If a robot's column axis overruns, a steel dog under its turret must hit something solid on the base. Design that stop; it serves both directions. The datum is a point on the base's flat iron roof, 176 mm behind the column's axis.

- The dog is 22 mm wide, centred on radius 176 mm. It hangs from 90 mm down to 20 mm above the roof.
- It must be stopped at 157° either way from straight ahead.
- A rubber buffer, 26 mm radially, 24 mm thick and 48 mm high, is glued to each side, centred on radius 176 mm. It stands from 22 to 70 mm above the roof. The dog must meet it flat.
- Roof: 26 mm thick, with M12 threads right through, 20 mm to each side of the datum.
- Room: 21 mm behind the datum, 18 mm in front, and 74 mm high, where the dog's 72 mm wide foot passes.
- Worst overrun: about 400 J.
- 1,000 a year.

The dog arrives 23° short of straight behind, so each flank of the block lies parallel to the dog's radius at that angle. It is set back by half the dog and one buffer: 11 + 24 = 35 mm. This makes a wedge, 61 mm wide at the front and 90 mm at the back, and the buffer is pressed evenly instead of at one edge.

The block is 34 mm deep and 70 mm high, milled from C45 bar. Its flanks are 37 mm long and carry the 26 mm buffer whole. The top ends level with the buffers, 4 mm under the dog's foot.

Two M12 screws hold it. Counterbores 30 mm deep leave 40 mm under the heads, so a 60 mm screw has 20 mm in the roof. If a buffer gives 12 mm, the mean force is 400 / 0.012 = 33 kN, or 33,000 / (2 x 84) = 196 MPa of shear in the screws on average. But it passes 176 x (1 - cos 23°) = 14 mm outside their middle and twists the block, so the screw nearer the blow takes 24 kN, or 24,000 / 84 = 286 MPa. It also acts 46 mm above the roof: tipping the block over its far rear corner, 67 and 30 mm from the screws, it pulls the same screw hardest, with about 33 x 46 x 67 / (67² + 30²) = 19 kN. The screws are therefore grade 12.9 and fully tightened; each then clamps with over 60 kN, and at this force the block stays down. The peak is higher and needs a crash test.

The model, in OpenSCAD:

```openscad
// J1 stop.

$fn = 96;

RANGE_J1 = [-155, 155];
BUFFER_W = 26;
BUFFER_T = 24;
M12_CLEARANCE = 13.5;
M12_COUNTERBORE = 20;
STOP_R = 176;
DOG_POST = [24, 22, 70];
J1_STOP = [-19, 15, 70];  // block: back, front, height
J1_STOP_ANGLE = RANGE_J1[1] + 2;
J1_BUFFER = [BUFFER_W, BUFFER_T, 48];  // buffer: width, thickness, height
BOLT_SPOTS = [[0, -20], [0, 20]];
BOLT_GRIP = 40;
eps = 0.01;

module outline(points, radius) {
    offset(r = radius) offset(delta = -radius) polygon(points);
}

// Clearance holes, with a counterbore so deep.
module cleared(spots, grip, sunk) {
    for (p = spots) translate(p) {
        translate([0, 0, -eps]) cylinder(d = M12_CLEARANCE, h = grip + 2 * eps);
        translate([0, 0, grip]) cylinder(d = M12_COUNTERBORE, h = sunk + eps);
    }
}

// Its flanks are set so that the dog lands flat on either buffer.
module j1_stop_outline() {
    slant = 180 - J1_STOP_ANGLE;
    clearance = DOG_POST[1] / 2 + J1_BUFFER[1];
    flank = [for (x = [J1_STOP[0], J1_STOP[1]])
        [x, (STOP_R - x) * tan(slant) - clearance / cos(slant)]];
    outline([flank[0], flank[1],
             [flank[1][0], -flank[1][1]], [flank[0][0], -flank[0][1]]], 1);
}

difference() {
    linear_extrude(height = J1_STOP[2]) j1_stop_outline();
    cleared(BOLT_SPOTS, BOLT_GRIP, sunk = J1_STOP[2] - BOLT_GRIP);
}
```
